This part joins a robot joint to the tube of the upper arm. Distances run along the arm from the joint's axis.

- Joint side: a socket of 111 mm bore, with its floor at 62 mm and its 116 mm rim at 70 mm. The floor has ten M4 threads on a 100 mm circle, at 30° pitch with two opposite places empty.
- A 5.6 mm hole through the socket's wall, at 66 mm and in line with an empty place, takes the head of an M3 screw that fixes the angle.
- Tube side: 88 mm outside, bored to 82.6 mm for 33 mm, starting at 80 mm. It is bonded on. A notch in its end, 4.05 mm wide and 8 mm deep, must line up with the M3 screw.
- A soft cover, 116 mm outside, starts at 77 mm. Its inner bead, 110.3 mm across, sits 1.1 mm from its foot.
- The joint must come off with the tube in place.
- 207 N m of bending; 1,200 a year.

Nearly every surface is round about one axis, so the part is turned from thick 6061-T6 tube, then drilled and tapped.

A 110.92 mm spigot centres it in the socket. The rim starts at 70.25 mm, which leaves 0.25 mm of air, so the flange bears on the socket's floor. Ten M4 screws share the bending: about 4 × 207 / (10 × 0.1) = 830 N on the most loaded one. Their heads sit in counterbores open towards the tube. These begin at a radius of 46.25 mm and the tube ends at 44 mm, so a long key passes beside it.

The sleeve is 82.5 mm across, 32 mm long and 4 mm thick, and leaves 0.1 mm on the diameter for adhesive. A pressed 4 mm dowel, 5.5 mm from the shoulder, enters the tube's notch. The radial M3 thread lies on the same side.

A groove of 110.1 mm root holds the cover's bead behind a 111 mm land, so it snaps over 0.35 mm.

The part in OpenSCAD (millimetres):

```openscad
// Upper arm flange.

$fn = 96;

LEAD = 0.4;  // lead-in chamfer
BOND = 0.1;  // taken off a bonded sleeve
// dowels that clock the links
PIN = 4;
PIN_LENGTH = 6;
PIN_PRESS = 0.02;
LOCATOR_PITCH = 0.5;
SCREW_CLEAR = 4.5;
LOCATOR_HEAD = 5.5;
SCREW_HEAD = 7;
COUPLING_ANGLES = [for (a = [30:30:330]) if (a != 180) a];  // from the locating screw
SHORT_THREAD = 7;

d = 116;
branch = 70;

// keyhole coupling
seat = 62;
spigot = 111;
spigot_play = 0.08;
coupling_circle = 100;
locator = 3;
locator_z = (seat + branch) / 2;
locator_r = spigot / 2 - 0.8;

ARM_D = 88;
ARM_WALL = 3;
ARM_FLANGE = 77;
ARM_SHOULDER = 80;
ARM_SLEEVE = 32;
ARM_SCREW_SEAT = seat + 12.5;
SKIM = 0.6;  // bored out of a drawn tube's ends
ARM_BORE = ARM_D - 2 * ARM_WALL + SKIM;
PIN_SETBACK = 5.5;  // from a sleeve's shoulder
COLLAR_WALL = 2.2;
COLLAR_LAND = d - 2 * COLLAR_WALL - 0.6;
// root and width
COLLAR_GROOVE = [COLLAR_LAND - 0.9, 2];

eps = 0.1;

// Thread and head seat of the screw that clocks a spigot,
// with the tap drill's run-out and point.
module locator_hole() {
    core = locator - LOCATOR_PITCH;
    depth = SHORT_THREAD + 1.6 * LOCATOR_PITCH;
    head_r = LOCATOR_HEAD / 2 + 0.05;
    rotate_extrude()
        polygon([
            [0, 2], [head_r, 2], [head_r, 0],
            [locator / 2, 0], [locator / 2, -SHORT_THREAD],
            [core / 2, -SHORT_THREAD], [core / 2, -depth],
            [0, -depth - 0.18 * core]
        ]);
}

module pin_hole() {
    translate([0, 0, PIN_LENGTH / 2])
        cylinder(d = PIN - PIN_PRESS, h = PIN_LENGTH + 3, center = true);
}

module screw_hole() {
    translate([0, 0, seat - eps])
        cylinder(d = SCREW_CLEAR, h = ARM_SHOULDER - seat + 2 * eps);
    translate([0, 0, ARM_SCREW_SEAT])
        cylinder(d = SCREW_HEAD + 0.5, h = ARM_SHOULDER - ARM_SCREW_SEAT + eps);
}

// Spigot in the branch, rim, land for the collar, and sleeve bonded into the tube;
// Z runs from the joint's axis along the arm.
module arm_flange_outline() {
    sleeve_r = (ARM_BORE - BOND) / 2;
    bore_r = sleeve_r - 4;
    spigot_r = (spigot - spigot_play) / 2;
    land_r = COLLAR_LAND / 2;
    root_r = COLLAR_GROOVE[0] / 2;
    groove_top = ARM_FLANGE + COLLAR_GROOVE[1];
    end = ARM_SHOULDER + ARM_SLEEVE;
    polygon([
        [bore_r, seat + 1], [bore_r + 1, seat],
        [spigot_r - LEAD, seat], [spigot_r, seat + LEAD],
        [spigot_r, branch + 0.25], [d / 2, branch + 0.25],
        [d / 2, ARM_FLANGE], [root_r, ARM_FLANGE],
        [root_r, groove_top], [land_r, groove_top],
        [land_r, ARM_SHOULDER - 0.6], [land_r - 0.6, ARM_SHOULDER],
        [sleeve_r, ARM_SHOULDER],
        [sleeve_r, end - 1], [sleeve_r - 1, end],
        [bore_r + 1, end], [bore_r, end - 1]
    ]);
}

difference() {
    rotate_extrude($fn = 240)
        arm_flange_outline();

    for (a = COUPLING_ANGLES)
        rotate([0, 0, a])
            translate([coupling_circle / 2, 0, 0])
                screw_hole();

    translate([locator_r, 0, locator_z])
        rotate([0, 90, 0])
            locator_hole();

    // the dowel stands out of the sleeve into the notch of the tube
    translate([ARM_D / 2 - 0.2 - PIN_LENGTH, 0, ARM_SHOULDER + PIN_SETBACK])
        rotate([0, 90, 0])
            pin_hole();
}
```
